Where a telescopic mast comes out of a robot's deck, a fixed ring has to close the gap and carry a rubber wiper. Output is 100 robots a year, one ring each, outdoors in rain.

Heights are from the top of the 2 mm plate that the ring stands on.
- The plate has a 104 mm hole; screws can come only from below it.
- A fixed mast tube, 98 mm outside, passes through the middle.
- The wiper is a flat rubber ring, 97.6 mm bore, 144 mm outside, 3 mm thick. Its underside lies at 52 mm and needs support close to the tube.
- The removable deck lid, its top at 4 mm, reaches round the back and sides of the ring with a notch 143 mm wide, round at the back and open to the front.
- If the mast settles fully, 160 N lands on the wiper between 129 and 144 mm diameter.

The wiper's inner lip needs support near the 98 mm tube, while the load from the mast lands much further out. One wall can't do both, so the ring is a cylinder with an inward rim on top.

The wall runs from 123 to 141 mm diameter. It stands under most of the landing zone and leaves 1 mm to the lid's notch at the back and sides. Its 9 mm thickness is there for the screws: four M4 threads, 9 mm deep, enter from below on a 132 mm circle, in the middle of the wall.

The rim is 4 mm thick and closes in to 100 mm, 1 mm clear of the tube. It supports the rubber almost up to its working edge without touching the tube's paint.

I turn it from 6061-T6 and paint it white. At 160 N strength plays no part, and the shape needs only a lathe and four tapped holes.

The part in build123d (millimetres):

```python
"""Mast collar. Here z counts from the floor: the top of the plate that the ring stands on is at z = 547."""

from build123d import *

X, Y, Z = Vector(1, 0, 0), Vector(0, 1, 0), Vector(0, 0, 1)
CUT = Mode.SUBTRACT
PITCH = {3: 0.5, 4: 0.7, 5: 0.8, 6: 1, 8: 1.25, 10: 1.5, 16: 2}
FOAM_SET = 2
SKIN = 2
DECK_Z = 551
TONGUE_Z = DECK_Z - SKIN - FOAM_SET
COLLAR_D = 141
COLLAR_H = 48
COLLAR_PCD = 132
SLEEVE_D = (148, 128, 113, 98)


def at(point, way=Z, across=None):
    """A place whose z points along way."""
    way = Vector(way).normalized()
    return Plane(point, x_dir=across or (Y if abs(way.X) > 0.9 else X - way * way.X), z_dir=way).location


def way_of(place):
    return Plane(place).z_dir


def circle_of(pcd, count, z, start=0, way=Z):
    return [Rot(0, 0, start + 360 * k / count) * at((pcd / 2, 0, z), way) for k in range(count)]


def outline(points, plane=Plane.XY):
    """A sketch through corners (u, v). A third number chamfers that corner, or rounds it if negative."""
    area = sum(a[0] * b[1] - a[1] * b[0] for a, b in zip(points, points[1:] + points[:1]))
    with BuildSketch(plane) as sketch:
        Polygon(*[p[:2] for p in points[:: 1 if area > 0 else -1]], align=None)
        for u, v, size in (p for p in points if len(p) > 2):
            corner = sketch.vertices().sort_by_distance((u, v, 0))[0]
            chamfer(corner, size) if size > 0 else fillet(corner, -size)
    return sketch.sketch


def spin(profile, place=Location(), mode=Mode.ADD):
    """Revolves a profile (radius, height) about the z of a place."""
    revolve(outline(profile, Plane(place * Plane.XZ.location)), Axis(place.position, way_of(place)), mode=mode)


def tap(d, places, depth, under=0):
    """Blind threads, each over its core hole and drill point."""
    core, floor = (d - PITCH[d]) / 2, -under - depth - 3 * PITCH[d]
    for place in places:
        spin([(0, 1 - under), (d / 2, 1 - under), (d / 2, -under - depth), (core, -under - depth), (core, floor), (0, floor - core * 0.6)], place, CUT)


COLLAR_HOLES = circle_of(COLLAR_PCD, 4, TONGUE_Z - SKIN, 0, -Z)

r, top, bore = COLLAR_D / 2, DECK_Z + COLLAR_H, SLEEVE_D[-1] / 2 + 1
with BuildPart() as collar:
    spin([(r - 9, TONGUE_Z, 0.5), (r, TONGUE_Z, 0.5), (r, top, 0.5), (bore, top, 0.5), (bore, top - 4), (r - 9, top - 4)])
    tap(4, COLLAR_HOLES, 9, SKIN)

result = collar.part
```
